An ultrasonic motor's stator has to be held on the end of a reducer without damping it. All sizes in mm, from the adapter's rear face, rearward positive.

The adapter offers a recess of 2.3 diameter and 0.22 deep, in a face of 3.5 diameter. The stator is a 2.0 bronze cube, with its front face at 0.25 and square to the adapter. Each of its four sides carries a piezo plate 1.6 wide, 0.6 thick and as long as the cube; nothing may touch the plates. A rotor collar of 1.7 diameter turns on the axis between 0 and 0.15.

The plates carry 120 V peak to peak, and the stator gets warm in use. Reaction torque is 60 µNm. The cube comes in from behind, and can only be fixed once it is seated, from outside. We build ten a year.

The only places left on the cube's sides are its four corners, beside the plates. The holder so becomes a disc with four claws. Polycarbonate insulates the plates and stands the stator's warmth. The piece is turned and milled on its rod, parted off, and broached square.

A spigot of 2.28 × 0.2 mm centres it in the adapter. The disc behind is 0.25 mm thick and sets the cube's distance. The claws reach 0.9 mm along the cube, in a square of 2.02 mm, and get their glue from outside. Their mouth is coned from 3.0 mm diameter to lead the cube in.

Slots 1.8 mm wide leave 0.1 on each side of a plate. Shallow pockets in the disc, also 0.1 deep, keep the plates' ends free. The 1.85 mm bore lets the rotor's collar turn with 0.075 mm all round.

The part in build123d (millimetres):

```python
"""Stator holder. z runs rearward from the front end of the spigot, so the adapter's rear face lies at z = 0.2.

BODY_REAR, STATOR_X, ADAPTER_X and HOLDER_X are places along the robot, forward positive.
"""

from build123d import *

PILOT_PLAY = 0.02  # in the glued seats that line the motor up with the reducer
LEAD_IN = 0.05
BODY_REAR = -4.35
CUBE = 2.0
STATOR_X = -6.0
PLATE_W = 1.6
ADAPTER_T = 0.4
ADAPTER_RECESS_D, HOLDER_SPIGOT = 2.3, 0.2
HOLDER_D, CLAW_LENGTH, CLAW_R = 3.5, 0.9, 0.15
HOLDER_BORE, CLAW_SQUARE, CLAW_MOUTH_D = 1.85, CUBE + PILOT_PLAY, 3.0
PLATE_CLEARANCE, WINDOW_IN, WINDOW_R = 0.1, 0.75, 0.5  # four windows leave the plates free to vibrate
WINDOW_W = PLATE_W + 2 * PLATE_CLEARANCE
ADAPTER_X = BODY_REAR - ADAPTER_T
HOLDER_X = ADAPTER_X + HOLDER_SPIGOT
HOLDER_T = HOLDER_X - STATOR_X - CUBE / 2
BASE = (Align.CENTER, Align.CENTER, Align.MIN)

with BuildPart() as holder:
    Cylinder((ADAPTER_RECESS_D - PILOT_PLAY) / 2, HOLDER_SPIGOT, align=BASE)
    chamfer(holder.edges().sort_by(Axis.Z)[0], LEAD_IN)
    with Locations((0, 0, HOLDER_SPIGOT)):
        Cylinder(HOLDER_D / 2, HOLDER_T + CLAW_LENGTH - HOLDER_SPIGOT, align=BASE)
    fillet(holder.edges().sort_by(Axis.Z)[-1], CLAW_R)
    with Locations((0, 0, HOLDER_T + CLAW_LENGTH)):
        CounterSinkHole(HOLDER_BORE / 2, CLAW_MOUTH_D / 2, counter_sink_angle=90)
    # Two slots leave four claws, whose inner corners are cut square for the cube.
    with BuildSketch(Plane.XY.offset(HOLDER_T)):
        with PolarLocations(0, 2, angular_range=180):
            Rectangle(2 * HOLDER_D, WINDOW_W)
        Rectangle(CLAW_SQUARE, CLAW_SQUARE)
    extrude(amount=CLAW_LENGTH, mode=Mode.SUBTRACT)
    with BuildSketch(Plane.XY.offset(HOLDER_T - PLATE_CLEARANCE)):
        with PolarLocations(WINDOW_IN, 4):
            RectangleRounded(HOLDER_D, WINDOW_W, WINDOW_R, align=(Align.MIN, Align.CENTER))
    extrude(amount=PLATE_CLEARANCE, mode=Mode.SUBTRACT)

result = holder.part
```
